- Outer shell of a glazed door on a dry cabinet's upper bay; 300 yearly.
- Datum: window centre, outer face; x right, y up, mm.
- Room: posts at x ±197.3; next door at y -305; rail at 357.4; seal land 25.4 behind.
- Glazing trim, 344 × 586 outside, grips an edge 11.5 further in; outer corners 36 radius.
- A liner, 386.6 × 655, nests behind: M4 screws at (±168, ±289), M3 through both sides at y ±96, 12 deep.
- Right: hinge leaves 33 high, centred at y -182.5 and 239.5, sunk 3.5 into the edge. Behind each, a 12.7 square bar, 165 long, is welded to leaf and shell and runs to the top or bottom flange.
- Pull: M4 at x -183, y -63.5 and 43.5. 50 N there, 379 from the hinge axis, loads the open stop.
- At y 326: display, 66 × 31, standoffs at ±40; 16 mm buttons at x 135, 161.
- Edges, 11 deep: 4 mm cable, 11 mm plug, 8 mm bush, right, y 145; 7.9 mm reed switch, left, y 308.
- Wiped with alcohol.

The shell carries glazing, display, hinges and pull, so it is one tray of 1.21 mm stainless 304. Laser cutting puts every opening in its place before the four flanges are folded; 300 a year don't pay for press tools.

- **Outline.** 389.6 × 658 mm leaves 2.5 mm to each post and at least 2 mm above and below. The flanges are 19 mm deep, enclose the liner with 0.3 mm of play and stay 6.4 mm off the seal land.
- **Window.** The opening is 321 × 563 mm, where the trim grips. Its 24.5 mm corners let the trim follow round.
- **Hinge side.** Two notches, 3.5 mm deep and 33.4 mm high, let the leaves into the edge. The stop loads them with 50 × 0.379 = 19 N m. They cut the right flange through, so it can't bear this there; the square bar welded behind each leaf leads the torque into the top or bottom flange. This is to be tested.
- **Cable.** Its plug can't pass an 8 mm hole, so a 4 mm slot opens that hole to the flange's rear edge and the cable is laid in sideways.

CAD program (CadQuery, mm):

```python
"""Upper door."""

import cadquery as cq

T, BEND_R = 1.21, 1.6  # 18 gauge sheet and its inside bend radius
FOLD = T + BEND_R
TUBE = 25.4
PITCH = 420
DOOR_GAP, DOOR_D, DOOR_TOP, DOOR_BOTTOMS = 2.5, 19, 355, (-321, -303)
DOOR_W = PITCH - TUBE - 2 * DOOR_GAP
WINDOW = (344, 586, 36)  # outside of the glazing trim; the next size is an inset from it
SKIN_IN = 11.5
DOOR_SCREWS = [(x, y) for x in (-168, 168) for y in (289, -289)]  # the first is a tall stud
TIE_HOLE = 3.6
TIE_Y = 12
TIE_ZS = (-96, 96)
PULL_L = 118
PULL_BAR = 11
PULL_AT = (-183, -10)
PULL_HOLES = [side * (PULL_L - PULL_BAR) / 2 for side in (-1, 1)]
HINGE_ZS = (-208, 214)
LEAF_IN, LEAF_Z, LEAF_H = 3.5, 9, 33  # the door's leaf is let into its edge
HEADER_Y, BUTTON_XS, BUTTON_D = 326, (135, 161), 16
DIGIT_CUT = (66, 31)
DISPLAY_HOLES = (-40, 40)
STANDOFF_D = 4.2
LEAD_D, LEAD_HOLE, LEAD_Y, LEAD_Z = 4, 8, 11, 145  # the cable leaves the door's edge by an elbow
REED_Z = 308


def rounded_bar(length, width, depth, r):
    """A bar along x below z = 0, its two top edges rounded."""
    bar = cq.Workplane("XY").rect(length, width).extrude(-depth)
    return bar.edges("|X and >Z").fillet(r)


def channel(length, width, depth):
    inside = rounded_bar(length, width - 2 * T, depth, BEND_R).translate((0, 0, -T))
    return rounded_bar(length, width, depth, FOLD).cut(inside)


def pan(w, h, depth):
    """Four flanges."""
    sides = channel(h - 2 * FOLD, w, depth).rotate((0, 0, 0), (0, 0, 1), 90)
    return channel(w - 2 * FOLD, h, depth).union(sides)


def rounded_cutout(w, h, r):
    return cq.Workplane("XY").rect(w, h).extrude(-T).edges("|Z").fillet(r)


def round_cutouts(points, d):
    return cq.Workplane("XY").pushPoints(points).circle(d / 2).extrude(-T)


def window(inset):
    w, h, r = WINDOW
    return rounded_cutout(w - 2 * inset, h - 2 * inset, r - inset)


bottom = DOOR_BOTTOMS[1]

leaf = pan(DOOR_W, DOOR_TOP - bottom, DOOR_D).translate((0, (DOOR_TOP + bottom) / 2, 0))
leaf = (
    leaf.cut(window(SKIN_IN))
    .cut(rounded_cutout(*DIGIT_CUT, 1).translate((0, HEADER_Y, 0)))
    .cut(round_cutouts([(x, HEADER_Y) for x in DISPLAY_HOLES], STANDOFF_D))
    .cut(round_cutouts([(x, HEADER_Y) for x in BUTTON_XS], BUTTON_D + 0.3))
    .cut(round_cutouts(DOOR_SCREWS + [(PULL_AT[0], PULL_AT[1] + y) for y in PULL_HOLES], 4.8))
)
leaf = leaf.cut(
    cq.Workplane("XY")
    .pushPoints([(DOOR_W / 2, z + LEAF_Z + LEAF_H / 2) for z in HINGE_ZS])
    .rect(2 * LEAF_IN, LEAF_H + 0.4)
    .extrude(-DOOR_D)
)
for x, y, depth in ((DOOR_W / 2, LEAD_Z, -2 * T), (-DOOR_W / 2, REED_Z, 2 * T)):
    leaf = leaf.cut(cq.Workplane("YZ", origin=(x, y, -LEAD_Y)).circle(LEAD_HOLE / 2).extrude(depth))
leaf = leaf.cut(  # the ready-made cable is laid in sideways
    cq.Workplane("XY", origin=(DOOR_W / 2, LEAD_Z, -LEAD_Y)).rect(4 * T, LEAD_D).extrude(-DOOR_D)
)
leaf = leaf.cut(
    cq.Workplane("YZ")
    .pushPoints([(y, -TIE_Y) for y in TIE_ZS])
    .circle(TIE_HOLE / 2)
    .extrude(DOOR_W / 2 + T, both=True)
)

result = leaf
```
